A ring of light runs down inside a microscope objective to a conical mirror, which throws it on the sample. Three supports higher up leave shadows in it. This piece has to even them out.

- Datum: a step in the nose, just above the mirror. The step's inner edge is 22.6 mm across, and the recess round it is 24.2 mm.
- The recess widens upward and is open from 2.5 mm above the datum.
- The light ring is 16.8 to 22.4 mm across.
- A 16 mm lens barrel passes through the middle and must not be touched.
- Scatter wanted: about 6° rms, with little light lost.
- Temperatures of 5 to 40 °C; the upper side is cleaned with alcohol at service.
- 3,000 a year.

Ground glass scatters by a few degrees, passes most of the light and stands alcohol. The ring is core-drilled from 1 mm soda-lime sheet, and one face is ground. That face goes down, towards the mirror, so the side that gets cleaned is smooth. The 6° depends on the grit and has to be tested on samples.

The outside is 24 mm, which leaves 0.1 mm all round in the recess, and cement holds it: glass takes no press fit, and the brass shrinks more than the glass in the cold. It rests on 0.7 mm of the step, outside the light.

The 16.5 mm hole clears the barrel by 0.25 mm all round and still lies inside the ring of light, so all of the ring passes through the glass.

The model, in FreeCAD:

```python
"""Diffuser, drawn upside down: the face at z = 1 is the ground one, which rests on the step in the nose."""

import FreeCAD as App
import Part
from FreeCAD import Vector

DIFFUSER_D, DIFFUSER_HOLE_D, DIFFUSER_T = 24, 16.5, 1  # its ground face looks at the mirror and scatters 6 deg rms
d = DIFFUSER_D
hole_d = DIFFUSER_HOLE_D
thickness = DIFFUSER_T

washer = Part.makeCylinder(d / 2, thickness)
washer = washer.cut(Part.makeCylinder(hole_d / 2, thickness + 2, Vector(0, 0, -1)))

result = washer
Part.show(result)
```
